Two halves of a crossing link lie on opposite faces of a window regulator's lift arm. Please design the piece that joins them through the arm and lets them turn in it as one rigid link.

The arm is 2.3 mm sheet with a 22.2 mm hole in a ring raised 3.2 mm to the front, so its running faces there are 5.5 mm apart. Each half is 2.3 mm S355 sheet, flat round the axis, and you set the holes in both. The stud holes at their far ends are 172.5 mm from the axis and must lie in line, 180 degrees apart. The rear half can be joined before plating. The front half can only go on once the piece is through the arm.

At motor stall, one half passes up to 33 N m to the other, and the radial load on the arm is about 510 N. The link turns 181 degrees in the arm, in a wet door, with grease packed round it for life.

Since the front half goes on last, the two ends are joined in different ways. At the back a 15 mm spigot, as long as the sheet is thick, centres the rear half for a laser weld. At the front two curved lugs pass through slots and are staked over, which needs no heat near the grease or plating. The round spigot does not set the angle, so the weld fixture lines up the lugs with the rear half's stud hole. The lugs enter their slots with 0.1 mm to spare, which alone would let the front half's stud hole stray by 172.5 x 0.1 / 6 = 2.9 mm. So during staking a fixture holds the arm's hole midway between pins in both stud holes, which keeps the halves in line.

The body is 22 mm in diameter and 5.8 mm long, which leaves 0.3 mm of end play over the arm's 5.5 mm. It bears on 2.3 mm of sheet: 510 / (22 x 2.3) = 10 MPa.

The staked lugs fill slots 3.2 mm wide, on a 6 mm radius, that span 92 degrees between the centres of their round ends. At 33 N m the lugs shear at about 71 MPa. The pressure on the slots' ends is 5500 / (2 x 3.2 x 2.3) = 374 MPa, just above the sheet's yield, so some bedding-in is possible there and stall cycling must check it. Punch dents at the lugs' ends spread them tight into the slots.

Cold heading in C10C leaves the lugs soft enough to stake. The program shows them as headed, 3 mm wide and 3 mm long, since lugs with their heads already on would be 4 mm wide and could not enter the slots. This leaves 0.1 mm all round in the slots. Each lug has 108 mm3 of metal, and it takes 107 mm3 to fill its slot and form a head 4 mm wide and 0.5 mm high, with dents 1.5 mm deep. The piece is zinc plated with the rear half.

CAD program (FreeCAD, mm):

```python
"""Centre journal as headed, before its lugs are staked over the front half."""

import math

import FreeCAD as App
import Part
from FreeCAD import Vector

END_PLAY = 0.3
ARM_T = 2.3
RING_HEIGHT = 3.2
EQ_T = ARM_T
JOURNAL_D = 22
LUG_R, LUG_W, LUG_ARC, LUG_L = 6, 3, 92, 3  # 0.1 clear all round in the front half's slots
SPIGOT_D = 15
JOURNAL_L = ARM_T + RING_HEIGHT + END_PLAY


def polar(radius, angle):
    return Vector(radius * math.cos(math.radians(angle)), radius * math.sin(math.radians(angle)), 0)


def lug():
    inner, outer = LUG_R - LUG_W / 2, LUG_R + LUG_W / 2
    start, end = 90 - LUG_ARC / 2, 90 + LUG_ARC / 2
    end_tip = polar(LUG_R, end) + polar(LUG_W / 2, end + 90)
    start_tip = polar(LUG_R, start) + polar(LUG_W / 2, start - 90)
    arcs = [
        Part.Arc(polar(outer, start), polar(outer, 90), polar(outer, end)),
        Part.Arc(polar(outer, end), end_tip, polar(inner, end)),
        Part.Arc(polar(inner, end), polar(inner, 90), polar(inner, start)),
        Part.Arc(polar(inner, start), start_tip, polar(outer, start)),
    ]
    profile = Part.Face(Part.Wire([arc.toShape() for arc in arcs]))
    return profile.extrude(Vector(0, 0, LUG_L)).translated(Vector(0, 0, JOURNAL_L))


journal = Part.makeCylinder(JOURNAL_D / 2, JOURNAL_L)
side = lug()  # one of two, long enough to fill its slot and form a head when staked
other_side = side.rotated(Vector(0, 0, 0), Vector(0, 0, 1), 180)

# centres the rear half
spigot = Part.makeCylinder(SPIGOT_D / 2, EQ_T, Vector(0, 0, -EQ_T))

result = journal.multiFuse([side, other_side, spigot]).removeSplitter()
Part.show(result)
```
